If a robot's control fails, its arm can swing round on the base into its end stop at full speed. A soft piece in the stop has to take the blow, one for each direction; 600 a year. It may be scrapped after a crash.

- Datum: the base's vertical axis. The piece lies in a ring groove of 42 mm mean radius, 8 wide and 10 deep.
- With a gap along its inner side, the groove's whole free section is about 100 mm².
- The groove's end is a round hollow of 4 mm radius, centred at 14°. The striker has the same hollow, centred at 165° at mid-travel.
- The striker needs at least 80° of free travel before it touches.
- Energy: 27 J. Keep the force below 4 kN.
- Greased surroundings, room temperature.

Between the centres of the two hollows lie 151°. A piece 7 mm wide has round ends that sit 0.7° deeper in each, which makes 152.4°. Less 80° of free travel, at most 72° is left, and the buffer takes 70°. With its round ends, which nest in the hollows, it is 58 mm long on the 42 mm radius.

Polyurethane of 72 Shore D absorbs the blow. Shortened by 30 %, or 17.5 mm, it takes 27 J at a peak of about 2 × 27 / 0.0175 = 3.1 kN, below the 4 kN limit. An overrun test has to confirm this.

Squeezed rubber keeps its volume, so it needs room to swell. The section is 7 x 10 = 70 mm². At 30 % shorter it grows to 100 mm², which just fills the groove.

The shape is a plain arc of constant thickness. It is milled from 10 mm sheet and needs no mould, which suits a piece that is replaced after every crash.

The part in CadQuery (millimetres):

```python
"""Stop buffer."""

import math
import cadquery as cq

STOP_R = 84 / 2
STOP_WIDTH = 7
STOP_BUFFER, STOP_BUFFER_HALF = 10, 35


def polar(r, angle):
    return r * math.cos(math.radians(angle)), r * math.sin(math.radians(angle))


def curved_slot(r, width, half_angle):
    inner, outer = r - width / 2, r + width / 2
    return (
        cq.Workplane("XY")
        .moveTo(*polar(outer, -half_angle))
        .threePointArc((outer, 0), polar(outer, half_angle))
        .tangentArcPoint(polar(inner, half_angle), relative=False)
        .threePointArc((inner, 0), polar(inner, -half_angle))
        .tangentArcPoint(polar(outer, -half_angle), relative=False)
        .close()
    )


def make_stop_buffer():
    """Fills seven tenths of its groove, and bulges into the rest. Renewed after a crash."""
    return curved_slot(STOP_R, STOP_WIDTH, STOP_BUFFER_HALF).extrude(STOP_BUFFER)


result = make_stop_buffer()
```
